Two flaps of a crate gripper must open together and lock at both ends. Design the link between their levers. Positions are seen from the side, counted from the middle between the hinge pins, across / up, in mm.

- Lever screws, 8 mm shoulders 6 mm long: shut at -163 / 30 and 180 / -32, open at -152 / 11 and 193.6 / -34.5.
- Lock: a fixed 8 mm pin at -10 / -20 that drops square into the link, shut and open. Welded levers may be half a millimetre out.
- Open stop: a fixed 8 mm post at 30.7 / -26.2.
- Closing spring: from a fixed post at -30 / 32 to an M5 post on the link, 95 mm away when shut.

A hand on one flap pushes up to about 215 N through the link. The gripper is stainless and wiped down. 100 a year.

The link is pushed when a flap is pulled open, so it must not buckle. Stainless 304, 18 x 5 mm over 348.6 mm between eyes, buckles at about 2.9 kN, far above 215 N. The 5 mm thickness leaves 1 mm of play on the 6 mm shoulders, and the eyes are 8.1 mm.

The fixed pin meets the link at two places about 18 mm apart, 22 mm below its middle line when shut and 12 mm when open. A lobe, 36 mm deep from that line, gives both holes metal all round. The shut hole is 9 mm and the open one 10 mm, so the 8 mm pin drops in although the levers are not exact. Half a millimetre at a 30 mm lever is only 1 degree at the flap.

The lower edge beside the lobe rests on the open stop. An M5 hole 222 mm from the first eye takes the spring's post.

The outline is laser-cut. Eyes and lock holes are drilled in one jig, because their distances set how the flaps shut.

CAD program (build123d, mm):

```python
"""Flap link. It makes the flaps move together. The lock's pin drops into one hole of its lobe when they are shut, and into the other when they are open."""

import math
from build123d import *

DECK_L = 372
GRIPPER_T = 3
FLAP_OPEN = 30
HINGE_D = 8
LEVER_EYES = ((-30, 30), (-13, -32))
LINK_W = 18
LINK_T = 5
LINK_HOLE = 8.1
LINK_LOBE = 14
LOCK_AT = (-10, -20)
LOCK_HOLE_D = (9, 10)  # in the link: shut, open
POST_ON_LINK = 222
HINGE_BACK = GRIPPER_T + HINGE_D / 2
HINGE_Y = DECK_L / 2 + HINGE_BACK
LINK_L = math.hypot(2 * HINGE_Y + LEVER_EYES[0][0] + LEVER_EYES[1][0], LEVER_EYES[0][1] - LEVER_EYES[1][1])
UP = (0, 0, 1)


def between(u0, u1, v0, v1, mode=Mode.ADD):
    """A rectangle by its edges, in the open sketch."""
    with Locations(((u0 + u1) / 2, (v0 + v1) / 2)):
        Rectangle(abs(u1 - u0), abs(v1 - v0), mode=mode)


def link_place(angle):
    """The link seen along x from the middle between the hinges, with the near flap opened by angle; its own x runs from the near eye to the far one."""
    upper, far_pin, crank = Vector(LEVER_EYES[0]).rotate(Axis.Z, angle), Vector(HINGE_Y, 0), math.hypot(*LEVER_EYES[1])
    near = Vector(-HINGE_Y - upper.X, upper.Y)
    span = near - far_pin
    turn = math.acos((crank ** 2 + span.length ** 2 - LINK_L ** 2) / (2 * crank * span.length))
    far = far_pin + span.normalized().rotate(Axis.Z, math.degrees(turn)) * crank
    return Plane(near, far - near, UP).location


def flat_spot(place, x, y):
    return tuple((place * Pos(x, y)).position)[:2]


LOCK_HOLES = [flat_spot(link_place(angle).inverse(), *LOCK_AT) for angle in (0, FLAP_OPEN)]

(shut_x, shut_y), (open_x, _) = LOCK_HOLES
with BuildPart() as link:
    with BuildSketch() as flat:
        SlotCenterPoint((LINK_L / 2, 0), (LINK_L, 0), LINK_W)
        between(open_x - LINK_LOBE, shut_x + LINK_LOBE, shut_y - LINK_LOBE, 0)
        fillet(flat.vertices().filter_by(lambda v: abs(v.X - shut_x) < LINK_L / 4), 6)
    extrude(amount=LINK_T)
    with Locations((0, 0), (LINK_L, 0)):
        Hole(LINK_HOLE / 2)
    for place, d in zip(LOCK_HOLES, LOCK_HOLE_D):
        with Locations(place):
            Hole(d / 2)
    with Locations((POST_ON_LINK, 0)):
        Hole(5 / 2)

result = link.part
```
